Water at 5 m³/h leaves a pool cleaner's chamber by two ports, and this loose valve must shut them in turn about ten times a second, driven by the stream alone, for 900 hours. The ports lie in two seats 46° apart, each hollow, rising 0.6° from its middle line to both sides, that meet in a notch of 4 mm radius; measured from the notch's axis they are 25 and 26 mm wide with round ends and reach 42 mm, the side walls are 42.6 mm apart there and widen slightly outward, and fixed stops stand at a 77.8 mm radius. Each port feeds a pipe of 28 mm bore, in which every closing stops 0.2 kg of water moving at 2.3 m/s, the water carries chlorine and 3 mm grit, and the yearly need is 20,000.

Thirty-two million blows on the seats ask for something tough that gives a little: polyether TPU of Shore 55 D, injection moulded. The polyester kind would break down in the water. It is a 30° wedge, which leaves 16° of swing. The open port then has about 640 mm² round its edge, just more than the pipe's 616.

Suction holds the shut side, so that side must be small. A pad raised by 1 mm, 31 mm wide and ending 44.5 mm from the apex, covers each port. The rest of the face stands off the seat and is not held. The opposite face is 72 mm long and 41 wide, so the stream into the open port has the longer lever.

The apex is rounded to 3.75 mm and rocks in the notch without a pin. Stubs there run 0.3 mm from the side walls and keep the flanks from rubbing. Pockets from both sides leave walls mostly 3 to 4 mm thick and a 4 mm web, so it cools evenly.

The model, in CadQuery:

```python
"""Hammer. A loose wedge along x that rocks on its apex. A raised pad shuts each port, so that suction holds only a small, near part of the shut face
but draws on the whole of the open one. Stubs at the apex keep its flanks off the cheeks; pockets from both sides leave a web."""

import math

import cadquery as cq

PLAY = 0.25
UPPER_SEAT = 26
LOWER_SEAT = 72
NOTCH_R = 4
CHAMBER_Y = 21.3
SIDE_DRAFT = 0.6
PORT_L = 42
LOWER_PORT_Y = 13
SWING, HAMMER_L, HAMMER_NOSE, HAMMER_Y, HAMMER_WALL = 16, 72, 77, 20.6, 4
PAD_LAP, PAD_H, STUB_D, STUB_BORE_D, END_PLAY = 2.5, 1, 6, 3, 0.3


def polar(length, degrees):
    return cq.Vector(length * math.cos(math.radians(degrees)), length * math.sin(math.radians(degrees)))


HAMMER_HALF = (LOWER_SEAT - UPPER_SEAT - SWING) / 2


def on_face(s, inset=0):
    """A point of the hammer's face, s from the apex."""
    return polar(NOTCH_R - inset, 90 + HAMMER_HALF) + polar(s, HAMMER_HALF)


def hammer_wedge(inset):
    """One half of the solid wedge, from its middle along z: its faces are inset from the seats and crowned to fit their hollow."""
    apex_r = NOTCH_R - PLAY
    start = polar(apex_r, 90 + HAMMER_HALF)
    side = [on_face(NOTCH_R, inset), on_face(HAMMER_L, inset), cq.Vector(HAMMER_NOSE, HAMMER_WALL / 2)]
    return (
        cq.Workplane("XY")
        .moveTo(start.x, start.y)
        .threePointArc((-apex_r, 0), (start.x, -start.y))
        .polyline([(p.x, -p.y) for p in side] + [(p.x, p.y) for p in side[::-1]], includeCurrent=True)
        .close()
        .extrude(HAMMER_Y, taper=SIDE_DRAFT)
    )


corner = on_face(HAMMER_L - HAMMER_WALL, HAMMER_WALL)
pocket_profile = (
    cq.Sketch()
    .polygon([
        (HAMMER_WALL / 2, 0),
        (corner.x, -corner.y),
        (HAMMER_NOSE - HAMMER_WALL, 0),
        (corner.x, corner.y),
        (HAMMER_WALL / 2, 0),
    ])
    .vertices()
    .fillet(1.2)
)
pocket = (
    cq.Workplane("XY", origin=(0, 0, HAMMER_WALL / 2))
    .placeSketch(pocket_profile)
    .extrude(HAMMER_Y, taper=-SIDE_DRAFT)
)

hammer = (
    cq.Workplane("XZ")
    .center(on_face(PORT_L + PAD_LAP).x - HAMMER_L / 2, 0)
    .slot2D(HAMMER_L, 2 * (LOWER_PORT_Y + PAD_LAP))
    .extrude(HAMMER_L, both=True)
    .intersect(hammer_wedge(0))
    .union(hammer_wedge(PAD_H))
    .union(cq.Workplane(obj=cq.Solid.makeCone(STUB_D / 2, STUB_D / 2 - 0.1, CHAMBER_Y - END_PLAY)))
    .cut(cq.Workplane(obj=cq.Solid.makeCone(STUB_BORE_D / 2 - 0.2, STUB_BORE_D / 2, CHAMBER_Y)))
    .cut(pocket)
    .mirror("XY", union=True)
)

result = hammer
```
